A 20 kg epoxy block with a steel core inside is screwed to a steel plate at four points. The part wanted is the threaded anchor at each point, which also supports the core during casting and earths it. Heights count from the plate's top face.

- An M6 countersunk screw comes up through the plate and reaches 11.2 mm above it.
- A steel core holder, 1.5 mm thick with a 9 mm hole, rests on the part with its underside at 18 mm, and is soldered to it.
- At one of the four points an earth lead is soldered on above the holder.
- A side pull on the block's terminals puts up to 440 N of tension on one anchor.
- The thread must stay clean while the resin is cast round the part.
- 12,000 a year.

The holder sets the length: an 18 mm body whose top is the shoulder it rests on. From that rises an 8 mm stub, 3 mm long. It centres the 9 mm hole, passes through the 1.5 mm sheet, and leaves 1.5 mm above it for the solder and the lead.

Brass solders readily and turns fast from bar. At 14 mm across, the body, its rim broken by 0.3 mm, gives the holder a seat 2.2 mm wide round its hole. The open face lies flat on the plate, so the screw clamps metal to metal and the resin carries only the outside load. A groove 0.7 mm deep gives about 29 mm² to bear on, so 440 N is 15 MPa there even without the knurl's help.

The M6 thread is 13 mm deep for the screw's 11.2 mm. The drill stops at 14.5 mm, so the hole is blind and sealed at the top.

The part in CadQuery (millimetres):

```python
"""Base insert, drawn upside down: the open face that lies on the plate is at z = 0, and heights above the plate run towards -Z.
The body is knurled, but drawn plain."""

import cadquery as cq

D = 14
LENGTH = 18
THREAD = 6
TAPPED = 13
DRILL = 5
DRILLED = 14.5
TAIL = (8, 3)
ANCHOR_W = 2
ANCHOR_DEPTH = 0.7
ANCHOR_LAND = 2
EDGE_BREAK = 0.3

anchor = (
    cq.Workplane("XY")
    .workplane(offset=ANCHOR_LAND - LENGTH)
    .circle(D / 2)
    .circle(D / 2 - ANCHOR_DEPTH)
    .extrude(ANCHOR_W)
)

tail = (
    cq.Workplane("XY")
    .workplane(offset=-LENGTH)
    .circle(TAIL[0] / 2)
    .extrude(-TAIL[1])
)

result = (
    cq.Workplane("XY")
    .circle(D / 2)
    .extrude(-LENGTH)
    .edges("%CIRCLE")
    .chamfer(EDGE_BREAK)
    .union(tail)
    .cut(anchor)
    .faces(">Z")
    .workplane(origin=(0, 0, 0))
    .cboreHole(DRILL, THREAD, TAPPED, DRILLED)
)
```
